- Closes the service hatch on top of a floor-level cast beam, above a chain drive.
- The beam has a recess 360 x 274 mm, 4 mm deep, with 8 mm corner radii. Centred in it is the opening, 332 x 248 mm.
- The lid's top lies flush with the beam.
- The drive's clutch ends 2 mm below the lid's underside; the lid mustn't touch it.
- Somebody may step on it: allow 1 kN on a patch 100 mm across.
- Fitters lift it off with a suction cup; nothing may stand proud or catch a mop.
- The room is wiped with disinfectant daily, and hands meet the edge when the lid is out.
- 300 a year.

The recess sets the thickness at 4 mm, so the question is whether a 4 mm plate carries a foot across a 248 mm opening. In S235 steel, 1 kN in the middle gives roughly 65 N/mm² and bends the plate by about 0.7 mm. That leaves 1.3 mm above the clutch, so it needs no ribs.

The blank is laser-cut to 359 x 273 mm. That leaves 0.5 mm all round for powder coat and for lifting it out straight, and the lid still rests on at least 11.7 mm of ledge, even pushed hard to one side. There are no holes: the suction cup needs a closed face, and about 3 kg of steel stays down by its own weight. The upper and lower edges are both broken by 0.3 mm: fingers close round the lower one once the lid is out, and the laser leaves it sharp.

The model, in CadQuery:

```python
"""Beam lid. Lies flush over the swivel drive and is lifted with a suction cup"""

import cadquery as cq

EDGE_BREAK = 0.3  # on cut edges that a hand meets
BEAM_TOP = 210
LID = 4
LID_PLAN = (700, 1060, -137, 137, 8)
GAP = 0.5

u0, u1, v0, v1, r = LID_PLAN

result = (
    cq.Workplane("XY", origin=((u0 + u1) / 2, (v0 + v1) / 2, BEAM_TOP - LID))
    .rect(u1 - u0 - 2 * GAP, v1 - v0 - 2 * GAP)
    .extrude(LID)
    .edges("|Z")
    .fillet(r - GAP)
    .faces("|Z")
    .edges()
    .chamfer(EDGE_BREAK)  # above and below: fingers close round both
)
```
